Condensate runs down an open autoclave lid and drops off its lowest edge near the hinge. A tray there must catch it before it falls behind the cabinet.

Datum: chamber axis, z = 0 on the deck's top, y to the rear.
- With the lid open, its lowest edge hangs at y = 233, z = 50.
- The deck ends at y = 221. It has 4.4 mm holes at (±100, 195) in 1 mm sheet; push-on clips for 4 mm pegs can be fitted from below.
- Behind the deck a steel tab, 50 mm wide and 3 mm thick, lies level with it and has an M3 thread at (0, 240). It is part of the hinge bracket, which is set up to 1 mm to either side and up or down when the lid is fitted.
- A trim ring of 191 mm radius surrounds the mouth.
- The hinge's arms pass down at x = ±70 to 74, from y = 246 rearward.
- With the lid shut, 9 mm are free above the deck.
- Drips near 100 °C, detergent, ethanol.
- 1,500 a year, wiped by hand.

Near-boiling drips and daily wiping suit polypropylene, and a shallow tray with pegs is a simple injection moulding that opens straight up and down.

The tray is 238 mm wide. In front it follows the trim ring with 0.5 mm to spare. At the rear it reaches y = 254 in the middle, so the drip line at y = 233 falls well inside it. Toward the sides it steps back to about y = 221, which keeps it clear of the hinge's arms.

It stands 5 mm high, below the shut lid's parts. A 3 mm rim surrounds a floor 2.5 mm thick, and the 2.5 mm of depth holds about 30 mL. There is no outlet, so it has to be wiped; the rounded corners help.

Two pegs, 4 mm across and 6 long, pass through the deck and take the clips. The part that overhangs the deck rests on the steel tab, where one M3 screw holds it. The tab may stand 1 mm off to either side; a 3.4 mm hole and the pegs' play would take up only 0.4 mm of that, and the screw could miss its thread. The hole is therefore 5 mm across, which with the pegs' play takes up 1.2 mm. It pierces the floor where water stands, and the screw's head alone wouldn't keep the water out. An M3 x 8 screw therefore holds the tray through a steel washer, 9 mm across and 0.8 mm thick, with a 1 mm silicone washer of the same width under it; even with the screw at the hole's side, both reach 1 mm past the hole's edge. The screw is tightened once the hinge is set. This takes an angled screwdriver, as the open lid leaves only about 44 mm above the screw's head. Its head ends 6.7 mm above the deck, still below the shut lid's parts. Where the tab stands 1 mm high or low, the tray bends to it: over the 19 mm from the deck's edge to the screw, that strains the floor by at most about 1.5 × 2.5 × 1 / 19² = 1%, which polypropylene bears. The outer sides lean 2 degrees.

The part in CadQuery (millimetres):

```python
"""Drip tray. Catches what runs off the open lid."""

import math
import cadquery as cq

DEPTH = 436
FRONT = -216
REAR = FRONT + DEPTH
CAP_WALL = 2.5
PEG_D = 4
PEG_L = 6
TRIM_OUT = 191
DRIP_W, DRIP_BACK, DRIP_SCREW_Y, DRIP_PEGS = 238, 254, 240, [(-100, 195), (100, 195)]

half = [(DRIP_W / 2, 130), (DRIP_W / 2, REAR), (80, REAR + 2), (50, DRIP_BACK)]
corners = half + [(-x, y) for x, y in half[::-1]]
drip_shape = (
    cq.Sketch()
    .polygon(corners + corners[:1])
    .vertices(">>Y[1]").fillet(12).reset()
    .vertices(">>Y[-2]").fillet(20).reset()
    .vertices(">Y").fillet(8).reset()
    .circle(TRIM_OUT + 0.5, mode="s")
    .vertices("<Y").fillet(7).reset()
)
rim = drip_shape.wires().val()

tray = cq.Workplane("XY").newObject([rim]).toPending().extrude(5, taper=2)
pocket = (
    cq.Workplane("XY")
    .newObject([rim])
    .toPending()
    .offset2D(-3)
    .extrude(5)
    .translate((0, 0, CAP_WALL))
)
peg = cq.Solid.makeCone(
    PEG_D / 2,
    PEG_D / 2 - PEG_L * math.tan(math.radians(0.5)),
    PEG_L,
    cq.Vector(0, 0, 0),
    cq.Vector(0, 0, -1),
)
# wide for an M3 screw, as the tab may stand 1 mm to either side; a silicone washer seals it
screw_hole = cq.Workplane("XY").moveTo(0, DRIP_SCREW_Y).circle(5 / 2).extrude(CAP_WALL)

tray = tray.cut(pocket)
for x, y in DRIP_PEGS:
    tray = tray.union(cq.Workplane(obj=peg.translate(cq.Vector(x, y, 0))))
tray = tray.cut(screw_hole)

result = tray
```
